This is the bottom tier of an oil diffusion pump's jet stack. It gathers vapour from the boiler. Datum: pump axis and boiler floor.

- Heaters warm the floor out to radius 270; the shell's bore is 320. Oil runs down the gap and must flow in under this part.
- Oil inside stands at least 15 deep and must seal against 1.7 mbar.
- Three floor lugs centre it, with outer edges at radius 277.5.
- An 8 mm pin, 12 high, at radius 279 and 180° must allow one position only.
- An ejector with a 42 neck enters at 0°, height 71.
- Top at height 393, with an 18 wide ledge for spacers. The next tier's skirt, inside radius 245, needs a 5 mm slot round this part.
- A splash ring, 475 outside, is welded inside at height 307.
- 230 °C, about 200 N clamping, solvent washing; 60 a year.

The lower part must enclose the heaters and the upper part must form the jet's slot, so the wall has two diameters. Below it is 280 in outside radius, which fits over the lugs with 0.5 play and leaves 40 for returning oil. Above it is 240, which gives the 5 mm slot. A 45° cone joins them, and the straight wall above reaches low enough for the splash ring.

The shape only widens downwards, so it can be spun in 2 mm DC01 and drawn off its former. Bends have a 6 mm radius against the former; the one at the cone's top curves the other way, so its inside radius is 4. The top turns in 18 mm as the spacers' ledge.

Twelve notches in the rim let oil in. They are 7 high, so they stay under the oil, and 5.3 wide at the floor, too narrow for the pin. One larger notch at 180° is 10.6 wide there and 14 high. Only it passes the pin, so the ejector's 42.5 hole always faces the right way. Nickel plating follows welding.

CAD program (OpenSCAD, mm):

```openscad
// Jet base. z = 0 is its top, so the boiler floor lies at z = -393.
// FLOOR_Z, LOW_JET[1], BASE_CONE and EJECTOR_Z are heights from the ground under the pump.

$fn = 96;

SKIRT_H = 81;
FLOOR_Z = SKIRT_H + 26;  // boiler floor
WELD_PLAY = 0.5;  // of a piece in its seat; it is tacked against one side
JET_T = 2;
JET_LIP = 18;
JET_BEND = 6;
LOW_JET = [240, 500];
BASE_R = 280;
BASE_CONE = 360;
RETURN_D = 8;
RETURN_H = 3;
RETURN_N = 12;
KEY_D = 16;  // the only notch wide enough for the pin that aims the ejector
KEY_H = 6;
EJECTOR_D = 42;
EJECTOR_Z = 178;

// A place whose z points outward and whose x points down.
module radial(angle, r, z, side = 0) {
    rotate([0, 0, angle])
        translate([r, side, z])
            rotate([0, 90, 0])
                children();
}

module rod(d, z0, z1) {
    translate([0, 0, z0])
        cylinder(d = d, h = z1 - z0);
}

function arc(centre, r, a0, a1, steps = 12) =
    [for (i = [0:steps]) let (a = a0 + (a1 - a0) * i / steps)
        centre + r * [cos(a), sin(a)]];

function reversed(points) = [for (i = [len(points) - 1:-1:0]) points[i]];

// The line of the spun base from its lip to its rim, t outside the mandrel.
function base_line(t = 0) =
    let (
        r = LOW_JET[0],
        z = LOW_JET[1],
        tangent = JET_BEND * tan(22.5)  // from a corner of the 45 degree cone to its bend
    )
    concat(
        [[r - JET_LIP, t - JET_T]],
        arc([r - JET_T - JET_BEND, -JET_T - JET_BEND], JET_BEND + t, 90, 0),
        arc([r - JET_T + JET_BEND, BASE_CONE + BASE_R - r - z + tangent], JET_BEND - t, 180, 225),
        arc([BASE_R - JET_T - JET_BEND, BASE_CONE - z - tangent], JET_BEND + t, 45, 0),
        [[BASE_R - JET_T + t, FLOOR_Z - z]]
    );

module spun_base() {
    rotate_extrude($fn = 360)
        polygon(concat(base_line(JET_T), reversed(base_line())));
}

module oil_returns(r, n, height) {
    for (i = [0:n - 1])
        radial((i + 0.5) * 360 / n, r, RETURN_H - height)
            rod(RETURN_D, -6, 1);
}

difference() {
    spun_base();
    radial(0, BASE_R, EJECTOR_Z - LOW_JET[1])
        rod(EJECTOR_D + WELD_PLAY, -6, 1);
    oil_returns(BASE_R, RETURN_N, LOW_JET[1] - FLOOR_Z);
    radial(180, BASE_R, FLOOR_Z + KEY_H - LOW_JET[1])
        rod(KEY_D, -6, 1);
}
```
